- It shows the light of a small lamp through the rear wall of a sealed, dry housing.
- Datum: the outer seat on the wall, on the hole's axis.
- The hole is 4.1 mm in diameter and 4 mm deep, in a boss 7 mm across. A second one lies 9 mm beside it.
- The lamp shines along the axis from the edge of a circuit board, 5.5 mm inside the seat. The board is lifted out sideways to the axis for service and must not catch on this piece.
- Outside: pool water at up to 40 °C and 1.5 m depth. The joint must stay tight.
- Needed: 60,000 a year.

Lamp and window lie on one line, so a straight plug does the job without a bend that would lose light. It reaches 4.5 mm inward and ends 1 mm short of the board's edge, so the board comes out freely.

The shank tapers from 4.04 to 3.94 mm, which gives the mould its draft and leaves the adhesive a thin gap all round. A head 6 mm across and 1.5 mm high sits on the boss. It sets the depth, and outside pressure pushes it onto its seat.

I mould it in clear polycarbonate in a polished tool, parted under the head so that no parting line crosses either end face.

CAD program (build123d, mm):

```python
"""Light pipe. A straight plug that leads the light of a lamp at the board's edge out through the rear wall."""

import math
from build123d import *

ON = "on"  # third word of a point that a smooth curve runs through; a number there rounds a corner
PIPE_L = 4.5


def grown(points, by):
    """The points of a closed outline, moved outward."""
    flat = [Vector(*p[:2]) for p in points]
    hand = math.copysign(1, sum(a.cross(b).Z for a, b in zip(flat, flat[1:] + flat[:1])))
    out = []
    for k, p in enumerate(points):
        a, b = (flat[k] - flat[k - 1]).normalized(), (flat[(k + 1) % len(flat)] - flat[k]).normalized()
        normal = Vector(a.Y + b.Y, -a.X - b.X) * hand
        q = flat[k] + (normal.normalized() if ON in p else normal / (1 + a.dot(b))) * by
        rounding = p[2:] if len(p) < 3 or p[2] in (ON, 0) else [max(p[2] + by * math.copysign(1, a.cross(b).Z * hand), 0.3)]
        out.append((q.X, q.Y, *rounding))
    return out


def outline(points, grow=0.0):
    """A closed wire of lines, rounded corners and smooth curves."""
    points = grown(points, grow) if grow else points
    flat = [Vector(*p[:2]) for p in points]
    edges, run = [], []
    for k in range(len(points) + 1):
        p, here = points[k % len(points)], flat[k % len(points)]
        if ON in p:
            run.append(here)
            continue
        come = go = here
        if len(p) > 2 and p[2]:
            a, b = (flat[k - 1] - here).normalized(), (flat[(k + 1) % len(flat)] - here).normalized()
            half = math.radians(a.get_angle(b)) / 2
            come, go = (here + d * (p[2] / math.tan(half)) for d in (a, b))
            middle = here + (a + b).normalized() * (p[2] / math.sin(half) - p[2])
        if run:
            edges.append(Edge.make_spline([*run, come]) if len(run) > 1 else Edge.make_line(run[0], come))
        if come != go and k < len(points):
            edges.append(Edge.make_three_point_arc(come, middle, go))
        run = [go]
    return Wire(edges)


def turned(profile):
    """A profile, as radius and height, revolved about z."""
    return Solid.revolve(Face(Plane.XZ * outline(profile)), 360, Axis.Z)


with BuildPart() as pipe:
    add(turned([(0, -PIPE_L), (1.97, -PIPE_L), (2.02, 0), (3, 0), (2.95, 1.5, 0.5), (0, 1.5)]))

result = pipe.part
```
